Please design the spring that folds away the release handle of a belay device, so that it never hangs open on the harness.

It sits inside the handle's hub, round a steel sleeve of 7.8 mm, in a well 12.4 mm wide and 8.1 mm long. A steel cap closes the rear end; the cap is 2 mm thick there and has a 1.1 mm through hole for one end of the spring. The well's front floor has a hole 2 mm deep that narrows from 1.5 to 0.9 mm. Both holes lie 5.3 mm from the axis. With the handle folded, the floor's hole stands 22 degrees anticlockwise of the cap's, seen from the front.

The handle unfolds by 182 degrees, anticlockwise seen from the front, while the cap stands still. Folded, it should be held with 8 to 15 N mm; fully unfolded, 45 N mm is the most we want the hand to feel. Rain, no oil. 200,000 a year.

Half a turn of travel with a small rise in moment asks for many turns of thin wire. Stainless 301 wire of 0.7 mm, with eight turns at a mean diameter of 10.4 mm, gives 8.6 N mm per radian. Wound up by 70 degrees at assembly it holds the folded handle with 10 N mm, and reaches 38 N mm when unfolded. The model shows it wound up like this, in the folded handle. It must be coiled with 7.8 turns at a mean diameter of 10.7 mm, its front leg 48 degrees clockwise of the rear one, seen from the front; coiled as drawn, it would not hold the folded handle at all. With the handle unfolded, the wire is bent at about 1,120 MPa, within reach of hard-drawn 301.

The coil is right-handed, so unfolding winds it up. It tightens by half a turn, yet keeps about 0.6 mm of air round the sleeve. The extra half turn just fits into the gaps between the turns, so the coil stays about 6.7 mm long in the well.

Both ends bend to run along the axis, one into the cap and one into the well's floor. Each leg stands about 1.7 mm deep in its hole.

The model, in FreeCAD:

```python
"""Handle spring. One leg stands in the cap, the other in the handle.

Drawn as fitted in the folded handle, wound up by 70 degrees; this is not its relaxed shape.
z runs along the handle's axis to the front: the cap's inner face is at -14, the well's floor at -5.9.
"""

import math

import FreeCAD as App
import Part
from FreeCAD import Vector

wire = 0.7
radius = 5.2
turns = 8
pitch = 0.75
bend = 1
leg = 1.7
z = -12.95

helix = Part.makeHelix(pitch, turns * pitch, radius)
helix.translate(Vector(0, 0, z))
coil = helix.Edges[0]
start, end = coil.valueAt(coil.FirstParameter), coil.valueAt(coil.LastParameter)
along = coil.tangentAt(coil.FirstParameter)

# Each knee turns the wire from the coil's direction to the leg's
knee = Vector(0, bend, bend)
up = Vector(0, along.z, along.y).normalize()
foot, head = start - knee, end + knee
tip = foot - up * leg

# How far the middle of a knee's arc stands off its chord
sagitta = knee.Length / 2 * math.tan(up.getAngle(knee) / 2)
bulge = Vector(0, -1, 1).normalize() * sagitta

line = Part.Wire(
    [
        Part.LineSegment(tip, foot).toShape(),
        Part.Arc(foot, foot + knee * 0.5 + bulge, start).toShape(),
        coil,
        Part.Arc(end, end + knee * 0.5 - bulge, head).toShape(),
        Part.LineSegment(head, head + up * leg).toShape(),
    ]
)

profile = Part.Wire([Part.Circle(tip, up, wire / 2).toShape()])
result = line.makePipeShell([profile], True, False)
Part.show(result)
```
